Background: a robot charges by backing onto a dock. Its contact block needs a stand at the tail, and this stand blocks the battery's way out, so a mechanic must be able to remove both together from above. Heights are from the floor plate, distances toward the tail from the contact block's back.

- Block: 80 wide, from height 59 to 135; four M5 threads in its back, at ±30 across and heights 67 and 95. Two charge leads, 6 thick, plug into its left side, 17 behind its back at heights 97 and 114, and run straight out to the left.
- Floor plate: two M6 threads at ±52 across, 20 behind the block's back.
- Battery: ends 12 in front of the block's back.
- At heights 69 to 79 the stand passes through a gap in the frame, 140 wide, which starts 20 in front.
- The tail's skirt is 39 behind at the nearest.
- The dock pushes with 100 N at height 101, and the block may give way by 0.5 mm at most.
- 1,000 a year.

Stiffness decides the thickness. An L of 4 mm steel, 124 wide, gives way by about 0.3 mm when 100 N push on it about 100 mm up: 0.24 in the upright leg, the rest in the foot. It sees 30 MPa. Mild steel bends easily, and it is zinc-plated.

The width comes from the screws. The block hangs over the foot, so the two M6 heads have to lie beside it. At ±52 they clear its sides by 7 mm, and a key reaches them straight from above, the left one once the charge leads over it are unplugged. The 124 mm then leave 8 mm on each side in the frame's gap.

The foot points to the tail, under the block, because the battery is close on the other side. There 8 mm stay free between battery and stand, and 3 mm at the heads of the block's upper screws. The foot ends 34 behind the block's back, short of the skirt.

The upright leg is 104 high, enough for the block's upper screws at 95. Charge leads unplugged, two screws out, and stand and contacts lift away as one.

CAD program (CadQuery, mm):

```python
"""Upright. Carries the charging contacts over its foot, and comes off with them to let the battery out.
z = 0 is the ground, 31 below the top of the floor plate. y = 0 is the leg's front face, 4 in front of the block's back; +y points to the tail."""

import cadquery as cq

sides = (1, -1)  # left, right
clearance = 25
base_t = 6
floor_z = clearance + base_t
upright_t, upright_w, upright_top, upright_foot, upright_bolts, upright_foot_bolts = 4, 124, 135, 38, (30, (98, 126)), (52, 24)
metric = {3: (0.5, 3.4, 5.5, 6.7, 2.5), 4: (0.7, 4.5, 7, 9, 3), 5: (0.8, 5.5, 8.5, 11.2, 4), 6: (1, 6.6, 10, 13.4, 5), 8: (1.25, 9, 13, 17.9, 6), 10: (1.5, 11, 16, 22.4, 8),
          12: (1.75, 13.5, 18, 26.9, 10)}

upright_foot_holes = [(s * upright_foot_bolts[0], upright_foot_bolts[1]) for s in sides]
upright_places = [(s * upright_bolts[0], z) for s in sides for z in upright_bolts[1]]

t = upright_t
result = (
    cq.Workplane("YZ")
    .moveTo(0, upright_top)
    .lineTo(0, floor_z + 2 * t)
    .tangentArcPoint((2 * t, floor_z), relative=False)
    .lineTo(upright_foot, floor_z)
    .lineTo(upright_foot, floor_z + t)
    .lineTo(2 * t, floor_z + t)
    .tangentArcPoint((t, floor_z + 2 * t), relative=False)
    .lineTo(t, upright_top)
    .close()
    .extrude(upright_w / 2, both=True)
    .copyWorkplane(cq.Workplane("XZ"))
    .pushPoints(upright_places)
    .hole(metric[5][1], t)
    .copyWorkplane(cq.Workplane("XY", origin=(0, 0, floor_z + t)))
    .pushPoints(upright_foot_holes)
    .hole(metric[6][1], t)
)
```
